Where a robot's harness passes a joint, it must be held on both sides so that movement never pulls on a plug. This clamp does that at three places: on the service plate, in the turret and in the upper arm.

- Harness: up to thirteen leads and air tubes in two rows, 27 x 7.5 mm, wrapped in tape where it is held.
- Each place is a flat seat with two M3 threads, 40 mm apart, one on each side of the harness. There is room for 50 x 12 mm at each.
- The air tubes mustn't be crushed, however hard the screws are tightened.
- Screws are driven from above.
- Need: 900 a year.

A bridge with two feet answers the crushing: the feet land on the seat, so the screws clamp metal to metal and the opening keeps its size. Tape makes up the fit.

The opening is 28 x 10 mm, which leaves 0.5 mm on each side of the bundle and 2.5 mm in height for tape. Each foot is 9 mm long with a 3.4 mm hole, on the 40 mm spacing. Overall it is 48 x 10 mm, within the 50 x 12 mm allowed.

It is a strip of 1 mm DC01, laser cut with its holes and folded four times, with 1 mm inside radii. That needs no tool of its own. Tumbling takes the burrs off before they can reach a lead, and zinc plating protects the cut edges.

CAD program (OpenSCAD, mm):

```openscad
// Cable saddle.

$fn = 96;

CLEARANCE = 3.4; // M3

SADDLE_SPAN = 28;
SADDLE_H = 10;
SADDLE_W = 10;
SADDLE_FOOT = 9;
SADDLE_T = 1;
SADDLE_HOLES = 40;

half = SADDLE_SPAN / 2 + SADDLE_T;
foot = half + SADDLE_FOOT;
top = SADDLE_H + SADDLE_T;
eps = 0.01;

// The area under the sheet's outer face, running on past the feet and below them.
module outline(thickness, radius) {
    margin = 5 * (thickness + radius);
    offset(r = -radius) offset(delta = radius)
        offset(r = radius + thickness) offset(delta = -radius - thickness)
            union() {
                translate([-half, -margin])
                    square([2 * half, top + margin]);
                translate([-foot - margin, -margin])
                    square([2 * (foot + margin), thickness + margin]);
            }
}

// The section of the bent sheet, with radius on the inside of each bend.
module folded(thickness, radius) {
    intersection() {
        difference() {
            outline(thickness, radius);
            offset(delta = -thickness) outline(thickness, radius);
        }
        translate([-foot, -thickness])
            square([2 * foot, top + 2 * thickness]);
    }
}

difference() {
    rotate([90, 0, 0])
        linear_extrude(SADDLE_W, center = true)
            folded(SADDLE_T, SADDLE_T);

    for (x = [-1, 1] * SADDLE_HOLES / 2)
        translate([x, 0, -eps])
            cylinder(d = CLEARANCE, h = SADDLE_T + 2 * eps);
}
```
